A small robot's track wheel is made of two discs, and this one closes its outboard side and carries half of a 30 N wheel load. Positions are from the wheel's middle plane, outboard positive, in mm: the inner disc's hub is a tube 13.0 in diameter at −2 that narrows to 12.9 at its end at 4, and holds a 9 mm bearing flush with that end; the axle screw's head, 7 across and 4 high, sits against the bearing from 4 outward, enters from outboard and must stay within reach of a key. The tyre is 38.7 in the bore and 4.6 wide there, reaches from 9.5 to 15.5, runs at a radius of 23.5 and mustn't walk off, while the track's guide horns pass within ±7.5. The maker needs 8,000 a year.

Two jobs meet in the hub: joining the halves and keeping the bearing in. A sleeve reaches back to −2 and overlaps the inner disc's tube by 6 mm, with a 0.1 mm gap for cement. That gives about 245 mm² of glued area. Inside it, a collar stops at the bearing's face. Its hole is 7.8 mm, so the 7 mm screw head passes but the 9 mm bearing can't come out.

The rim holds the tyre in a channel. Its seat is 39 mm across, which stretches the tyre slightly. A lip of 40.8 mm stands outboard and a guide flange of 45.4 mm inboard. The flange begins at 8, half a millimetre from the horns, so they rub on hard plastic and not on the tyre. It stays 0.8 mm below the running surface.

The disc is moulded in ABS with walls of about 1.8 mm. Two side splits form the channel, and the gate is on the flange. Six small studs stand on the hub's face.

CAD program (CadQuery, mm):

```python
"""Outer disc. Its sleeve is cemented over the inner disc's hub, and its collar keeps the outer bearing in."""

from math import radians, tan
import cadquery as cq

DRAFT, SEAT_DRAFT, LEAD_IN = 1, 0.6, 0.3
PLATE_T = 2
SIDE_IN = 74.5  # the inner face of the chassis's side plate, from the chassis's middle
SIDE_OUT = SIDE_IN + PLATE_T
TRACK_IN = 82
WHEEL_PLANE = 25.5
WHEEL_Y = TRACK_IN + WHEEL_PLANE
GROOVE_HALF = 8
TYRE_SEAT_R = 19.5
GUIDE_R, GUIDE_T, GUIDE_EDGE_R, CHANNEL_DRAFT = 22.7, 1.5, 0.6, 2  # the flange behind each tyre, on which the horns run
LIP_R, LIP_FACE_W, LIP_T, RIM_FACE = 20.4, 1, 1.2, 15.3
WALL, BLEND_R = 1.8, 0.8
DISH_R, DISH_LOW, DISH_HIGH = 18.8, 10.9, 14.3
HUB_FLANGE_R, HUB_FACE, HUB_HOLE_R = 7.75, 11.5, 3.9
STUDS, STUD_CIRCLE_R, STUD_D, STUD_H = 6, 6.1, 1.6, 1
HUB_TUBE_R, SLEEVE_END, COLLAR_R, CEMENT_GAP = 6.5, -2, 5.2, 0.1
BEARING_W = 4
WIDE_WASHER = (4.3, 12, 1)
THIN_NUT_H = 2
SPACER_L = 12
AXLE_NUT_Y = SIDE_OUT + WIDE_WASHER[2]
SPACER_YS = [AXLE_NUT_Y + THIN_NUT_H + k * (SPACER_L + BEARING_W) for k in range(2)]
BEARING_YS = [y + SPACER_L for y in SPACER_YS]
AXLE_HEAD_Y = BEARING_YS[1] + BEARING_W
HUB_TUBE_OUT = AXLE_HEAD_Y - WHEEL_Y


def draft(depth, angle=DRAFT):
    """How far a moulded wall leans over this depth."""
    return depth * tan(radians(angle))


def half_section(*points):
    """A profile of (radius, z) points, to be revolved about z; a third number rounds that corner."""
    corners = [point[:2] for point in points]
    section = cq.Sketch().polygon(corners + corners[:1])
    for r, z, corner_r in (point for point in points if len(point) == 3):
        section = section.reset().vertices(cq.selectors.NearestToPointSelector((r, z, 0))).fillet(corner_r)
    return section.reset()


LIP_BACK, GUIDE_FACE = RIM_FACE - LIP_T, GROOVE_HALF + GUIDE_T


def rim_points(way):
    """A disc's rim, from the dish's face over the lip, the tyre's channel and the guide flange to the dish's back."""
    inside, lean = TYRE_SEAT_R - WALL, draft(LIP_BACK - GROOVE_HALF)
    lip_lean, guide_lean = (draft(r - TYRE_SEAT_R, CHANNEL_DRAFT) for r in (LIP_R, GUIDE_R))
    points = [(DISH_R, DISH_HIGH, BLEND_R), (LIP_R - LIP_FACE_W, RIM_FACE), (LIP_R, RIM_FACE, LEAD_IN), (LIP_R, LIP_BACK + lip_lean), (TYRE_SEAT_R, LIP_BACK),
              (TYRE_SEAT_R, GUIDE_FACE), (GUIDE_R, GUIDE_FACE - guide_lean), (GUIDE_R, GROOVE_HALF, GUIDE_EDGE_R),
              (inside + lean, GROOVE_HALF), (inside, DISH_HIGH - WALL - LEAD_IN, BLEND_R)]
    return [(r, way * z, *corner) for r, z, *corner in points]


mouth_r, socket_floor, sleeve_r = HUB_TUBE_R + CEMENT_GAP, HUB_FACE - WALL, HUB_TUBE_R + WALL
sleeve_l, collar_lean = socket_floor - SLEEVE_END, draft(HUB_FACE - HUB_TUBE_OUT)
section = half_section(
    (HUB_HOLE_R, HUB_TUBE_OUT), (HUB_HOLE_R + collar_lean, HUB_FACE), (HUB_FLANGE_R, HUB_FACE), (HUB_FLANGE_R, DISH_LOW),
    *rim_points(1), (sleeve_r, DISH_LOW - WALL, BLEND_R), (sleeve_r - draft(sleeve_l), SLEEVE_END),
    (mouth_r + LEAD_IN, SLEEVE_END), (mouth_r, SLEEVE_END + LEAD_IN), (mouth_r - draft(sleeve_l, SEAT_DRAFT), socket_floor, BLEND_R / 2),
    (COLLAR_R + collar_lean, socket_floor, BLEND_R / 2), (COLLAR_R, HUB_TUBE_OUT))
disc = cq.Workplane("XZ").placeSketch(section).revolve(360, (0, 0, 0), (0, 1, 0))
studs = (
    cq.Workplane("XY", origin=(0, 0, HUB_FACE))
    .polarArray(STUD_CIRCLE_R, 0, 360, STUDS)
    .circle(STUD_D / 2)
    .extrude(STUD_H)
)

result = disc.union(studs)
```
